A sealed ball bearing needs its rotating ring, which slides onto a plain 30 mm shaft, h6 to h9, and is then wedged to it by a separate collar. From the ball plane, the collar's recess starts 14.2 mm out at 37.2 mm diameter, widens by 7° per side and ends 18.2 mm out. The recess is 0.8 mm off the shaft's centre. Nine 9.525 mm balls run between this ring and an outer raceway 55.525 mm across at its bottom, with 0.013 to 0.028 mm of radial clearance. A rubber lip, 39.4 mm free, wipes the ring about 9 mm out on each side. The ring carries 11.2 kN at rest and 5 kN of thrust, at up to 1,500 rpm. Yearly need: 20,000.

The ring must be hard for the balls, smooth for the lips and off centre at one end. It is 100Cr6 turned from tube, with the cam turned off centre before hardening. Bore, land and raceway are ground afterwards.

A 40.2 mm land stretches each lip by 0.4 mm per side. The chamfers at both ends of the land drop below 39.4 mm, so the lips slide on without catching. The raceway is 1.9 mm deep for thrust and leaves 3.2 mm of steel over the bore. Its 36.45 mm bottom diameter gives 0.025 mm of clearance.

The cam is 37 mm across at its end before the chamfer, 4.2 mm long and 0.8 mm off centre. It narrows by 7° toward the balls to match the recess, so wedging draws the collar in. The gap to the recess is 0.59 mm, which the two offsets together can close. At the cam's root the thinnest wall is still 2.2 mm.

The part in OpenSCAD (millimetres):

```openscad
// Inner ring.

$fn = 192;

BORE = 30;  // for h6 to h9 shafting
CHAMFER = 0.5;
LAND_D = 40.2;
INNER_REAR = 18.3;
LEAD_IN = 1.2;
BALL_D = 9.525;
PITCH_D = 46;
INNER_GROOVE_R = 4.9;
RADIAL_PLAY = 0.025;
CAM_END = 18.2;
CAM_D = 37;
CAM_LENGTH = 4.2;
CAM_OFFSET = 0.8;
CAM_TAPER = 7;
TAPER = tan(CAM_TAPER);
INNER_TRACK_R = (PITCH_D - BALL_D - RADIAL_PLAY) / 2;

shoulder = CAM_END - CAM_LENGTH;
eps = 0.01;

module land() {
    r = LAND_D / 2;
    rotate_extrude()
        difference() {
            polygon([
                [0, -INNER_REAR],
                [r - LEAD_IN, -INNER_REAR],
                [r, -INNER_REAR + LEAD_IN],
                [r, shoulder - CHAMFER],
                [r - CHAMFER, shoulder],
                [0, shoulder]
            ]);
            translate([INNER_TRACK_R + INNER_GROOVE_R, 0])
                circle(INNER_GROOVE_R);
        }
}

// the cam's reverse taper draws the collar in as it wedges
module cam() {
    r = CAM_D / 2;
    root_r = r - TAPER * CAM_LENGTH;
    translate([0, CAM_OFFSET, shoulder])
        rotate_extrude()
            polygon([
                [0, -eps],
                [root_r, -eps],
                [root_r, 0],
                // the chamfer is measured along the tapered flank
                [r - CHAMFER * sin(CAM_TAPER), CAM_LENGTH - CHAMFER * cos(CAM_TAPER)],
                [r - CHAMFER, CAM_LENGTH],
                [0, CAM_LENGTH]
            ]);
}

module bore() {
    r = BORE / 2;
    rotate_extrude()
        polygon([
            [0, -INNER_REAR - eps],
            [r + CHAMFER + eps, -INNER_REAR - eps],
            [r, -INNER_REAR + CHAMFER],
            [r, CAM_END - CHAMFER],
            [r + CHAMFER + eps, CAM_END + eps],
            [0, CAM_END + eps]
        ]);
}

difference() {
    union() {
        land();
        cam();
    }
    bore();
}
```
